- Job: bring outside air to a charging unit inside the pod of a survey drone flying at 25 m/s.
- Heat to remove: about 40 W, with the air warming by no more than 10 K.
- Datum: centre of a hole in the 1.5 mm belly shell, at the outer surface. The hole is 32 mm across the aircraft and 24 mm along it, with 9 mm corners. The belly curves upward toward the side.
- The unit's underside is 56 mm above the datum; the air should be released below it, 25 to 45 mm up.
- A landing-leg bar crosses the belly ahead. Its rear edge is 22 mm ahead of the datum and it hangs 5 mm below it.
- Nothing may hang lower than 30 mm.
- Rain, dust and petrol vapour; skins at 70 °C.
- 100 a year.

Forty watts at 10 K needs 40 / (1,005 × 10) = 4 g/s of air. The leg bar shades the first 5 mm under the belly, so the scoop goes 16 mm deep. Its mouth is 31 mm wide and opens 16 mm ahead of the hole's centre. Below the bar 9.5 mm stay clear: 295 mm² × 25 m/s is 7.4 L/s, or 9 g/s, twice the need before losses.

Powder-printed PA12 makes hood, flange and duct in one piece, with no tool for 100 a year. The hood is a quarter ellipse that turns the air upward. Its flange is cut to the shell's own curve with 0.1 mm for glue and overlaps the hole all round. The duct fits the hole with 0.2 mm play, has 1.5 mm walls and ends 32 mm above the belly. Its bore of 28.6 × 20.6 mm is larger than the mouth, so it doesn't throttle the flow.

Nothing in the scoop keeps rain out. Through the bore's 540 mm², 7.4 L/s rise at 14 m/s, and raindrops fall at 9 m/s at most, so the air carries them up to the charging unit. The unit's designer is therefore asked to have it and its plugs sealed to IP65, against dust and water jets. The ignition and the throttle servo share the bay and its wet air, so the same is asked for them. The scoop isn't fitted until all three are sealed; with that done, it stays a plain open duct.

CAD program (build123d, mm):

```python
"""Air scoop, in the aircraft's axes: x across, y toward the tail, z up. The brief's datum lies at (38, 246, 172.2)."""

import math
from functools import cache
from build123d import *

BOND = 0.1  # glue line under a formed shell
PARTING = 0.08  # each half shell stands so far off its parting plane
CHINE = 270
POD = [
    (-782, 9, 279, 261, 0.12, 0.55, 0.10, 0.50),
    (-760, 30, 294, 244, 0.30, 0.55, 0.14, 0.55),
    (-720, 59, 318, 217, 0.38, 0.55, 0.13, 0.61),
    (-660, 90, 351, 188, 0.34, 0.55, 0.09, 0.70),
    (-590, 114, 381, 166, 0.26, 0.56, 0.06, 0.79),
    (-500, 131, 404, 154, 0.19, 0.58, 0.05, 0.86),
    (-410, 138, 412, 152, 0.13, 0.60, 0.05, 0.86),
    (-320, 139, 404, 156, 0.10, 0.61, 0.05, 0.84),
    (-240, 136, 385, 162, 0.08, 0.64, 0.06, 0.82),
    (-170, 133, 375, 162, 0.07, 0.68, 0.06, 0.80),
    (-90, 130, 369, 164, 0.06, 0.75, 0.06, 0.80),
    (0, 126, 362, 167, 0.05, 0.81, 0.06, 0.80),
    (90, 122, 350, 170, 0.06, 0.82, 0.06, 0.78),
    (170, 115, 338, 172, 0.10, 0.76, 0.07, 0.74),
    (240, 103, 326, 172, 0.22, 0.65, 0.09, 0.68),
    (280, 91, 319, 179, 0.31, 0.59, 0.11, 0.65),
    (320, 76, 311, 194, 0.38, 0.55, 0.13, 0.62),
]
BELLY_FLAT = 0.4  # share of the width
SCOOP, SCOOP_AT, SCOOP_WALL, SCOOP_DEPTH, SCOOP_TOP = (32, 24, 9), (38, 246), 1.5, 16, 204  # width, length and corners of its hole; depth under the belly; z of its outlet


def across(y):
    """The plane at y whose sketches are drawn in x and z; it extrudes toward the nose."""
    return Plane.XZ.offset(-y)


def faired(rows, at):
    """The row at that station, on smooth curves that never overshoot the given rows."""
    k = max([0] + [i for i in range(len(rows) - 1) if rows[i][0] <= at])
    rate = lambda i, c: (rows[i + 1][c] - rows[i][c]) / (rows[i + 1][0] - rows[i][0])

    def slope(i, c):
        p, q = rate(max(i - 1, 0), c), rate(min(i, len(rows) - 2), c)
        return 2 * p * q / (p + q) if p * q > 0 else 0

    h = rows[k + 1][0] - rows[k][0]
    t = min(max((at - rows[k][0]) / h, 0), 1)
    beyond = at - rows[k][0] - t * h
    return [(1 + 2 * t) * (1 - t) ** 2 * rows[k][c] + t * t * (3 - 2 * t) * rows[k + 1][c]
            + h * t * (1 - t) * ((1 - t) * slope(k, c) - t * slope(k + 1, c)) + beyond * slope(k + (beyond > 0), c)
            for c in range(1, len(rows[0]))]


def shoulder(half, high, flat, lean, full, t):
    """A point (across, up) of the curve that leaves the chine and levels out at flat."""
    corner = half * (1 - lean)
    poles = [(half, 0), (half + full * (corner - half), full * high), (flat + full * (corner - flat), high), (flat, high)]
    weights = [(1 - t) ** 3, 3 * t * (1 - t) ** 2, 3 * t * t * (1 - t), t ** 3]
    return [sum(w * p[i] for w, p in zip(weights, poles)) for i in (0, 1)]


pod_row = cache(lambda y: faired(POD, y))


def pod_point(y, side, t, wall=0):
    """On the pod, wall under its outside: side 1 above the chine and -1 below; t from 0 at the chine to 1 at the crown or belly."""
    if wall:
        along = (pod_point(y, side, t + 0.001) - pod_point(y, side, t - 0.001)).normalized()
        out = Vector(along.Z, 0, -along.X) * side
        sweep = (pod_point(y + 5, side, t) - pod_point(y - 5, side, t)).dot(out) / 10
        point = pod_point(y, side, t) - out * wall * math.hypot(1, sweep)
        return point - along * ((point.Z - CHINE) / along.Z) if t == 0 else point
    half, crown, belly, *shape = pod_row(y)
    x, z = shoulder(half, crown - CHINE, 0, *shape[:2], t) if side > 0 else shoulder(half, belly - CHINE, half * BELLY_FLAT, *shape[2:], t)
    return Vector(x, y, CHINE + z)


def pod_curve(y, side, wall):
    """One half of a section, from chine to chine."""
    right = [pod_point(y, side, k / 8, wall) for k in range(9)]
    left = [Vector(-p.X, p.Y, p.Z) for p in right[::-1]]
    spline = lambda points: Edge.make_spline(points, parameters=list(range(len(points))))
    return [spline(right + left[1:])] if side > 0 else [spline(right), Edge.make_line(right[-1], left[0]), spline(left)]


def pod_section(y, side, wall, past=0):
    """The same closed along the chine, or that far past it."""
    edges, skirt = pod_curve(y, side, wall), Vector(0.05, 0, -side) * past
    left, right = edges[-1] @ 1, edges[0] @ 0
    ends = [left, left + Vector(-skirt.X, 0, skirt.Z), right + skirt, right] if past else [left, right]
    return Wire(edges + [Edge.make_line(a, b) for a, b in zip(ends, ends[1:])])


def pod_slice(y, length, wall, sides=(1, -1)):
    """What lies wall under the outside, from y rearward."""
    with BuildPart() as core:
        for side in sides:
            add(Solid.make_loft([pod_section(y + k * length / 4, side, wall) for k in range(5)]))
    return core.part


LOWERED = Pos(0, 0, -PARTING)


def belly(y):
    return pod_row(y)[2] - PARTING


def scoop_opening(grow=0):
    with BuildSketch() as plan:
        with Locations(SCOOP_AT):
            RectangleRounded(SCOOP[0] + 2 * grow, SCOOP[1] + 2 * grow, SCOOP[2] + grow)
    return plan.sketch


(x, y), (width, length, _), wall = SCOOP_AT, SCOOP, SCOOP_WALL
mouth, level = y - length / 2 - 4, belly(y)
with BuildPart() as scoop:
    for inset, half, mode in ((0, width / 2 + wall, Mode.ADD), (wall, width / 2 - 0.5, Mode.SUBTRACT)):
        with BuildSketch(Plane.YZ.offset(x)):
            with Locations((mouth, level + 8)):
                Ellipse(length + 10 - inset, SCOOP_DEPTH + 8 - inset)
        extrude(amount=half, both=True, mode=mode)
    split(bisect_by=across(mouth), keep=Keep.BOTTOM)
    with Locations((x, mouth, level - 1.2)):
        Box(width + 12, length + 12, 40, align=(Align.CENTER, Align.MIN, Align.MIN))
    add(LOWERED * pod_slice(mouth - 2, length + 16, -BOND, [-1]), mode=Mode.SUBTRACT)
    extrude(Pos(0, 0, level - 1.2) * scoop_opening(-0.2), SCOOP_TOP - level + 1.2)
    extrude(Pos(0, 0, level - 1.2) * scoop_opening(-0.2 - wall), SCOOP_TOP - level + 1.2, mode=Mode.SUBTRACT)

result = scoop.part
```
